At the mouth of a telescopic boom, sliding pads at the sides are set by M20 screws through the outer tube, and this part backs the tube wall there. The wall is 8 mm thick and 130 mm high, with 12 mm corner radii. The mouth is cut at 30° from square, longer at the bottom. Measured back from where it crosses the tube's centreline, the screws are at 150 mm, 26 mm above that line, and at 180 mm, 26 mm below it. If they took the boom's whole twist of 1.6 kN m, a screw would push with 31 kN. Outdoor machines need 80 a year, one for each side of the tube.

Eight millimetres of wall is too short a thread for an M20 screw that may carry 31 kN. A 10 mm plate welded on makes 18 mm, the height of a standard M20 nut. Plate and wall are tapped together after welding, so the thread runs through both without a step.

The plate is S355 like a structural tube, and laser-cut. It is 100 mm high on a flat of 130 - 2 x 12 = 106 mm, which leaves 3 mm above and below for the weld to start on flat steel.

Its front edge follows the slanted mouth 8 mm behind it, leaving a ledge for the weld. At the back it runs to 245 mm at the bottom and 215 mm at the top, well past the rear screw, so the push spreads into the wall. The corners are rounded so that the weld can run round them.

The model, in CadQuery:

```python
"""Mouth collar.

x runs along the tube toward the mouth, y up. The mouth crosses the tube's centreline at x = 715, y = 105.
"""

import math
import cadquery as cq

TUBE_Y = 105
OUTER = (130, 110)
OUTER_R = 12
OUTER_X = (-120, 715)
MOUTH_MITRE = 30
ADJUSTERS = [(565, TUBE_Y + 26), (535, TUBE_Y - 26)]
COLLAR_T = 10


def about(size, centre=0):
    return centre - size / 2, centre + size / 2


y0, y1 = about(OUTER[0] - 2 * OUTER_R - 6, TUBE_Y)
slant = (y1 - TUBE_Y) * math.tan(math.radians(MOUTH_MITRE))

result = (
    cq.Workplane("XY")
    .polyline([(470, y0), (OUTER_X[1] - 8 + slant, y0), (OUTER_X[1] - 8 - slant, y1), (500, y1)])
    .close()
    .extrude(COLLAR_T)
    .edges("|Z and (not >X)")
    .fillet(8)
    .edges(">X")
    .fillet(4)
    .faces(">Z")
    .workplane(origin=(0, 0, COLLAR_T))
    .pushPoints(ADJUSTERS)
    .hole(20)
)
```
